This bracket turns with a pan servo and holds a tilting camera unit. Datum is the top face and axis of the servo's disc: 20 mm across, four M3 threads on a 14 mm circle (front, rear, left, right), with a pan-head M3 screw standing in the centre.

The tilt axis runs across, 55 mm up and 6.5 mm behind. The camera unit is 34 mm wide, with 1.6 mm screw heads on its right face. It weighs about 50 g and swings within a 36 mm radius, from 60° down to 90° up. Its own small servo tilts it.

That servo's horn lies outside on the right, with its inner face 20.5 mm from the middle. The horn's hub is 6.8 mm in diameter. Its arm points forward and has holes for M1.6 × 3 screws 8 and 13 mm from the axis. The tilt servo stalls at 0.19 N m. We build 1,000 a year, for indoor use.

A U of 1.5 mm 5052 sheet, cut by laser and bent, puts a cheek beside the camera unit and a base on the disc. The horn's position sets the cheeks' outer faces 41 mm apart. Inside, 38 mm remain, so the screw heads on the unit's right clear the cheek by 0.4 mm.

The horn's hub passes a 7 mm hole at the tilt axis, and its arm is screwed into two M1.6 threads in the right cheek. The hub is loose in its hole, so the two screws, 5 mm apart, carry the stall torque as a couple: 190 / (13 − 8) = 38 N each. On 1.6 × 1.5 mm of the cheek that is 16 MPa, which 5052 bears easily. The left cheek has the same hole but no pivot, so the unit hangs on its servo alone. At 50 g I accept that.

The base has four 3.4 mm holes for the disc, and a 6.5 mm hole lets the centre screw's head through. An apron turns up 24 mm at the front and stays about 3 mm outside the camera's swing. Slanted slots lighten the cheeks.

The model, in CadQuery:

```python
"""Camera bracket."""

from math import hypot
import cadquery as cq

SIDES = (1, -1)  # left, right
COVER_T = 1.5
M1_6 = 1.6
M3_FREE = 3.4
DISC_HOLES = [(7, 0), (0, 7), (-7, 0), (0, -7)]
TILT_AXIS = (6.5, 55)
BRACKET_HALF, BRACKET_FRONT, BRACKET_REAR, APRON_H = 20.5, -16, 25, 24
HORN_SCREWS = (8, 13)


def side(x):
    """The plane at x, drawn in (y, z)."""
    return cq.Workplane("YZ", origin=(x, 0, 0))


def front(y):
    """The plane at y, drawn in (x, z)."""
    return cq.Workplane("XZ", origin=(0, y, 0))


def outline(corners):
    """A polygon of (u, v) or (u, v, radius) corners."""
    points = [c[:2] for c in corners]
    sketch = cq.Sketch().polygon(points + points[:1])
    for u, v, r in (c for c in corners if len(c) > 2):
        sketch = sketch.reset().vertices(cq.selectors.NearestToPointSelector((u, v, 0))).fillet(r)
    return sketch.reset()


def mirrored(corners):
    """The corners of a half outline, followed by their mirror image."""
    return corners + [(-c[0], *c[1:]) for c in reversed(corners)]


flat, wall = BRACKET_HALF - 2 * COVER_T, 2 * COVER_T
nose = BRACKET_FRONT - wall
inner = BRACKET_HALF - COVER_T
channel = mirrored([(BRACKET_HALF, 0, 2 * COVER_T), (BRACKET_HALF, wall + 1), (inner, wall + 1), (inner, COVER_T, COVER_T)])
cheek = [(BRACKET_FRONT, wall), (BRACKET_REAR, wall), (BRACKET_REAR, 21, 4), (12.5, 33, 4), (12.5, 55, 4), (22, 67, 5), (21, 77, 5), (-5, 77, 8), (BRACKET_FRONT, 63, 8)]
lip = [
    (nose, wall + 1),
    (nose, 0, 2 * COVER_T),
    (BRACKET_FRONT + 1, 0),
    (BRACKET_FRONT + 1, COVER_T),
    (nose + COVER_T, COVER_T, COVER_T),
    (nose + COVER_T, wall + 1),
]
apron = mirrored([(flat, wall), (flat, APRON_H, 2), (12, APRON_H, 2), (7, APRON_H - 4, 2)])

bracket = front(BRACKET_REAR).placeSketch(outline(channel)).extrude(BRACKET_REAR - BRACKET_FRONT)
for s in SIDES:
    bracket = bracket.union(
        side(s * (BRACKET_HALF - COVER_T / 2)).placeSketch(outline(cheek)).extrude(COVER_T / 2, both=True)
    )

bracket = (
    bracket
    .cut(side(0).pushPoints([(14, z - 5) for z in (27, 18.5)]).slot2D(hypot(10, 10) + 4, 4, -45).extrude(BRACKET_HALF, both=True))
    .cut(side(0).placeSketch(outline([(6.5, 70.5, 0.8), (14.5, 66, 0.8), (14.5, 75, 0.8)])).extrude(BRACKET_HALF, both=True))
    .cut(side(0).pushPoints([TILT_AXIS]).circle(7 / 2).extrude(BRACKET_HALF, both=True))
    .cut(
        side(-BRACKET_HALF)
        .pushPoints([(TILT_AXIS[0] - r, TILT_AXIS[1]) for r in HORN_SCREWS])
        .circle(M1_6 / 2)
        .extrude(COVER_T, both=True)
    )
    .union(side(0).placeSketch(outline(lip)).extrude(flat, both=True))
    .union(front(nose + COVER_T).placeSketch(outline(apron)).extrude(COVER_T))
    .cut(front(nose).placeSketch(outline([(-4, 17, 0.8), (0, 10, 0.8), (4, 17, 0.8)])).extrude(COVER_T, both=True))
    .cut(cq.Workplane("XY").pushPoints(DISC_HOLES).circle(M3_FREE / 2).extrude(COVER_T, both=True))
    .cut(cq.Workplane("XY").circle(6.5 / 2).extrude(COVER_T, both=True))
)

result = bracket
```
